The table worm of a gear hobbing machine runs in oil in the saddle, and a splined shaft drives it through its hollow middle. This part closes the worm's driven end. Distances run outward from the saddle's machined face.
- Saddle: 90 mm bore with a 1.6 mm lead-in for an O-ring of 2 mm cord; four M6 holes on a 103 mm circle.
- Bearing: a 5 mm shim on its outer ring ends at -6 and must be held there against 7 kN of worm thrust.
- Worm end: 55 mm diameter, out to 7, with a wiper to 11. A 55 x 72 x 7 shaft seal runs on it.
- Splined shaft: 42 mm, passing right through.
- Coupling on that shaft: 55 mm diameter. With the saddle fully in, its end stands at 37 and must be shrouded for 15 mm.
- The gear case then stands at 83.
- 60 a year.

Besides sealing the worm, this cap must swallow the end of a turning coupling. It reaches 56 mm out, so it covers the coupling by 56 - 37 = 19 mm. The hollow there is 62 mm wide and starts at 30 mm, which leaves 3.5 mm round the coupling and 7 mm in front of it.

It is turned from continuous-cast iron bar. A 6 mm spigot fits the saddle's bore and presses on the shim. Its O-ring groove is 1.6 mm deep, which squeezes the 2 mm cord by 20%, and starts just behind the lead-in.

The shaft seal sits in a 72 mm seat and runs on the worm's end, so the splines pass outside the oil. Beyond it a 44 mm bore clears the shaft by 1 mm.

The screw heads sit in the open on a 10 mm flange, so short M6 x 20 screws do. The thrust loads each by 7,000 / 4 / 20 = 88 MPa.

From 10 mm outward the body is turned down to 90 mm diameter. At the flange's full 116 mm the heads would need 11 mm counterbores, with too little iron on their outer side: 58 - 51.5 - 5.5 = 1 mm, along 46 mm, and a feather edge at the rounded rim. That skin would chip in drilling or handling. The slimmer body clears the 10 mm heads by 51.5 - 5 - 45 = 1.5 mm, and 14 mm of wall stays round the hollow.

The model, in OpenSCAD:

```openscad
// Long worm cap.
// Runs over the muff at the least centre distance.

$fn = 192;
eps = 0.01;

SLIP = 0.02;
RING_LEAD = 1.6;
BIG_BEARING_D = 90;
BIG_BEARING_W = 18;
WORM_SHIM = 5;
WORM_BOX_HALF = 205;
WORM_SHOULDER = 176;
WIPER_T = 4;

// M6 cap screws
SCREW_CIRCLE = 103;
SCREW_COUNT = 4;
CLEARANCE = 6.6;
GRIP = 10;  // the flange under the heads

WORM_END = WORM_BOX_HALF + 7;
WORM_SEAL_D = 72;
WORM_SEAL_FLOOR = 4;
WORM_RING_GROOVE = [2.8, 1.6];  // width and depth of the O-ring's groove

CAP_R = 58;  // of the flange
BODY_R = 45;  // turned down beyond the flange, clear of the screw heads
CAP_TOP = 56;
CAP_FILLET = 3;

reach = WORM_SHOULDER + BIG_BEARING_W + WORM_SHIM - WORM_BOX_HALF;
spigot = (BIG_BEARING_D - SLIP) / 2;
width = WORM_RING_GROOVE[0];
deep = WORM_RING_GROOVE[1];
seal = WORM_SEAL_D / 2;
root = BIG_BEARING_D / 2 - deep;
room = WORM_END - WORM_BOX_HALF + WIPER_T + WORM_SHIM - 1;

// Corners (radius, height) of the revolved body
module profile() {
    polygon(concat(
        [[seal + 1, reach], [spigot, reach],
         [spigot, -RING_LEAD - width], [root, -RING_LEAD - width],
         [root, -RING_LEAD], [spigot, -RING_LEAD],
         [spigot, 0], [CAP_R, 0], [CAP_R, GRIP], [BODY_R, GRIP]],
        [for (a = [0 : 5 : 90])
            [BODY_R - CAP_FILLET + CAP_FILLET * cos(a),
             CAP_TOP - CAP_FILLET + CAP_FILLET * sin(a)]],
        [[31, CAP_TOP], [31, 30], [22, 30],
         [22, room], [29, room],
         [29, WORM_SEAL_FLOOR], [seal, WORM_SEAL_FLOOR],
         [seal, reach + 2]]
    ));
}

// Clearance hole for one screw
module clear() {
    translate([0, 0, -eps])
        cylinder(d = CLEARANCE, h = GRIP + 2 * eps);
}

// Its seal runs on the end of the worm, so the spline passes the oil bath in a closed tube.
module worm_cap() {
    difference() {
        rotate_extrude() profile();
        for (k = [0 : SCREW_COUNT - 1])
            rotate([0, 0, 45 + 360 * k / SCREW_COUNT])
                translate([SCREW_CIRCLE / 2, 0, 0])
                    clear();
    }
}

worm_cap();
```
